The arm that a model builder hooks the push rod to, on top of a servo. 50,000 a year. Heights from the output shaft's end, up positive, mm.
- Shaft: steel, 25-tooth spline, Ø5.9 over the tips and Ø5.3 at the roots, from −3.5 to 0. No slack is allowed.
- The servo's cover ends at −3.9 and must not be touched.
- Screw: M3 x 6, pan head Ø5 x 1.5; it needs at least 5 in the shaft.
- Rods end in 1.4 mm wire. Offer several holes, 7.3 to 9 mm from the axis; nearer ones would overload the shaft's bearings.
- Stall torque 0.69 N·m, so up to 95 N in a hole.
- The user must be able to trim the arm's neutral angle in steps finer than the spline's 14.4°.

A disc with holes all round lets the user pick the angle. Twelve holes of 1.5 mm lie in four rows of three, 7.4 to 8.2 mm from the axis. As 25 teeth do not divide by four, changing row as well as tooth trims neutral in steps of 3.6°.

Acetal slides well on the wire and moulds cleanly. At 7.4 mm the pull is 93 N, which on a 2 mm thick disc bears 93 / (1.4 x 2) = 33 MPa. The spline's teeth carry about 10 MPa over 3.5 mm. Their socket is 0.05 mm tight, so there is no slack.

The hub is 9 mm across and ends 0.4 mm above the cover. A 0.8 mm web takes the screw's clamping and leaves 5.2 mm of it in the shaft. The head lies in a 1.2 mm recess and stands 0.3 mm proud. Eight small pockets thin the plastic where disc and hub meet.

The model, in build123d:

```python
"""Horn. It stands on its hub, with the shaft's end at z = 3.5. shaft_top_z and horn_top_z count from the servo's floor."""

import math
from build123d import *

draft = 0.6
lead_in = 0.3
edge_break = 0.1
spline_teeth, spline_d, spline_root_d, spline_land, spline_press = 25, 5.9, 5.3, 0.15, 0.05  # the 25T servo spline
spline_length = 3.5
shaft_top_z = 34.1
horn_d, horn_thickness, horn_top_z, horn_hub_d = 20.6, 2, 36.1, 9
horn_row_radius, horn_hole_pitch, horn_hole_d = 7.4, 3.5, 1.5
horn_recess_d = 5.7
horn_web, horn_clear_d, horn_root_r = 0.8, 3.2, 0.6
pocket_inner_d, pocket_outer_d, pocket_depth, pocket_rib, pocket_count = 7.1, 9.1, 0.9, 0.5, 8
horn_z = shaft_top_z - spline_length
ON_BASE = (Align.CENTER, Align.CENTER, Align.MIN)
HANGING = (Align.CENTER, Align.CENTER, Align.MAX)


def tan(angle):
    return math.tan(math.radians(angle))


def polar(radius, angle):
    return radius * math.cos(math.radians(angle)), radius * math.sin(math.radians(angle))


def level(z):
    return Plane.XY.offset(z)


def serration(teeth, *flank):
    """Corners of a ring of teeth. flank: from the root outward, a radius and half the tooth's angle there."""
    corners = [(radius, -half) for radius, half in flank] + list(flank[::-1])
    return [polar(radius, k * 360 / teeth + angle) for k in range(teeth) for radius, angle in corners]


def spline_corners(under=0):
    land = math.degrees(spline_land / spline_d)
    return serration(spline_teeth, ((spline_root_d - under) / 2, 180 / spline_teeth - land), ((spline_d - under) / 2, land))


height = horn_top_z - horn_z
with BuildPart() as horn:
    with BuildSketch(level(height - horn_thickness)):
        Circle(horn_d / 2)
    extrude(amount=horn_thickness, taper=draft)
    fillet(horn.edges().group_by(Axis.Z)[-1], lead_in)
    with Locations((0, 0, height - horn_thickness)):
        Cone(horn_hub_d / 2 - (height - horn_thickness) * tan(draft), horn_hub_d / 2, height - horn_thickness, align=HANGING)
    fillet(horn.edges(Select.LAST).group_by(Axis.Z)[-1].sort_by(SortBy.LENGTH)[0], horn_root_r)
    with Locations((0, 0, height)):
        CounterBoreHole(horn_clear_d / 2, horn_recess_d / 2, height - spline_length - horn_web, height)
        with PolarLocations(horn_row_radius, 4), GridLocations(0, horn_hole_pitch, 1, 3):
            Hole(horn_hole_d / 2, horn_thickness)
    with BuildSketch(level(height)):
        Circle(pocket_outer_d / 2)
        Circle(pocket_inner_d / 2, mode=Mode.SUBTRACT)
        with PolarLocations(pocket_inner_d / 2, pocket_count):
            Rectangle(pocket_inner_d / 2, pocket_rib, mode=Mode.SUBTRACT)
    extrude(amount=-pocket_depth, mode=Mode.SUBTRACT)
    # Socket for the 25T servo spline, a push fit with a lead-in
    with BuildSketch():
        Polygon(*spline_corners(spline_press), align=None)
    extrude(amount=spline_length, mode=Mode.SUBTRACT)
    Cone(spline_d / 2 + edge_break, spline_root_d / 2 - edge_break, 2 * lead_in, align=ON_BASE, mode=Mode.SUBTRACT)

result = horn.part
```
